One piece is to carry the right arm of a robot's spinning beater on its bearing and also drive it by belt. Axial distances run from the arm's outer face toward the side plate (mm).

- Arm: 1.2 thick, ring 19.4 outside, bore 14.4. Three keyways, 4.2 wide, reach 8.4 from the axis, at 180 and ±42 degrees.
- Flanged bearing 12 x 4, from −2.2 to 1.8; its flange, 13.6 x 0.8, is at the plate end. It stops the beater moving toward the plate.
- A fixed 8 mm tube runs from bearing to plate.
- Belt: 2 mm round cord, plane at 3.6. The motor pulley's cord radius is 7.3 at 20,350 rpm; the beater wants about 11,000.
- Motor: 18.2 diameter with a 0.6 edge chamfer, axis 23.5 away, end face at 5.3.
- A 1.6 mm locking pin, 9 from the axis, comes in as far as 3.3 and must hold the beater.
- Hits: 550 N. One a year.

The speeds ask for a ratio of about 1.86, so the cord runs at 13.6 mm radius in a 90 degree groove. The rim is 13.7 in radius and 4.2 wide. Its outer edge overlaps the motor's end by 0.4 mm, so it has a 0.5 bevel and passes the chamfered motor at 1.0.

A 14.2 spigot with three lugs fills the arm's bore, less 0.1 mm for glue. The seat is bored to 11.92 for a press fit, with a 14 mm step for the bearing's flange, which takes the thrust toward the plate. The same 14 mm opening clears the fixed tube.

For the lock, the outer face has twelve pockets, 3 mm deep, between 8 and 11.4 radius. The pin enters by 2.4 and stops against a 1.2 mm rib.

It is printed in ABS, solid, on the pulley's outer face. A full hit gives 550 / (14.2 x 1.2) = 32 MPa at the arm, near the limit of ABS, so I treat it as a wear part.

CAD program (CadQuery, mm):

```python
"""Pulley hub. z = 0 is the spigot's end, flush with the bearing (MF126: 12 x 4, flange 13.6 x 0.8), whose flange takes the thrust to the right."""

import math
import cadquery as cq

LEAD_IN = 0.3
BEATER_LEFT = -29.2
BEATER_W = 53
BEATER_RIGHT = BEATER_LEFT + BEATER_W
RING_R = 9.7
RING_BORE = 14.4
GLUE_GAP = 0.1
LUG_ANGLES = (180, 42, -42)
LUG_W, LUG_REACH = 4, 8.3
BEARING_W = 4
BEARING_FLANGE_T = 0.8
SEAT_D = 11.92
FLANGE_ROOM_D = 14
RIGHT_SPIGOT_L = 2.2
RIGHT_BEARING_Y = BEATER_RIGHT - RIGHT_SPIGOT_L
CORD = 2
BELT_Y = 27.4
BIG_PITCH_R, BIG_RIM_R, BIG_PULLEY_W = 13.6, 13.7, 4.2
BIG_RIM_BEVEL = 0.5  # on the edge that passes the motor's bell
BIG_POCKET_FROM, BIG_POCKET_TO, BIG_POCKET_DEPTH = 8, 11.4, 3  # a ring of pockets in its outer face, which take the weapon lock
BIG_POCKETS, BIG_POCKET_RIB = 12, 1.2
GROOVE_BITE = 0.05  # the stretched cord flattens on the flanks


def cord_groove(pitch_r, rim_r, z):
    """Corners (r, z) of a 90 degree groove with a flat root, in which the cord's middle lies at pitch_r."""
    apex, root = pitch_r - (CORD / 2 - GROOVE_BITE) * math.sqrt(2), pitch_r - CORD / 2
    return [(rim_r, z - rim_r + apex), (root, z - root + apex), (root, z + root - apex), (rim_r, z + rim_r - apex)]


def revolved(*points):
    """The solid turned about z from the corners (r, z) of its half section."""
    return cq.Workplane("XZ").polyline(points).close().revolve(360, (0, 0, 0), (0, 1, 0))


def keyed_circle(grow, length):
    """The hubs' spigot with its three lugs; the arms' bore is the same, grown by the glue gap."""
    radius = RING_BORE / 2 - GLUE_GAP + grow
    shape = cq.Workplane("XY").circle(radius).extrude(length)
    lug = (
        cq.Workplane("XY")
        .rect(4 + 2 * grow, LUG_W + 2 * grow)
        .extrude(length)
        .edges("|Z")
        .fillet(1 + grow)
        .translate((LUG_REACH - 2, 0, 0))
    )
    for angle in LUG_ANGLES:
        shape = shape.union(lug.rotate((0, 0, 0), (0, 0, 1), angle))
    return shape


spigot, seat = keyed_circle(0, RIGHT_SPIGOT_L), SEAT_D / 2
middle = BELT_Y - RIGHT_BEARING_Y
near, far = middle - BIG_PULLEY_W / 2, middle + BIG_PULLEY_W / 2
wheel = revolved((0, RIGHT_SPIGOT_L), (RING_R - 0.5, RIGHT_SPIGOT_L), (RING_R - 0.5, near), (BIG_RIM_R, near),
                 *cord_groove(BIG_PITCH_R, BIG_RIM_R, middle), (BIG_RIM_R, far - BIG_RIM_BEVEL), (BIG_RIM_R - BIG_RIM_BEVEL, far), (0, far))
step = BEARING_W - BEARING_FLANGE_T
room = revolved((0, 0), (seat, 0), (seat, step - LEAD_IN), (seat + LEAD_IN, step), (FLANGE_ROOM_D / 2, step), (FLANGE_ROOM_D / 2, far), (0, far))

outer_face = cq.Workplane("XY", origin=(0, 0, far))
ribs = (
    outer_face
    .polarArray(BIG_POCKET_TO, 0, 360, BIG_POCKETS)
    .rect(BIG_POCKET_TO, BIG_POCKET_RIB)
    .extrude(-BIG_POCKET_DEPTH)
)
pockets = outer_face.circle(BIG_POCKET_TO).circle(BIG_POCKET_FROM).extrude(-BIG_POCKET_DEPTH).cut(ribs)

result = wheel.union(spigot).cut(room).cut(pockets)
```
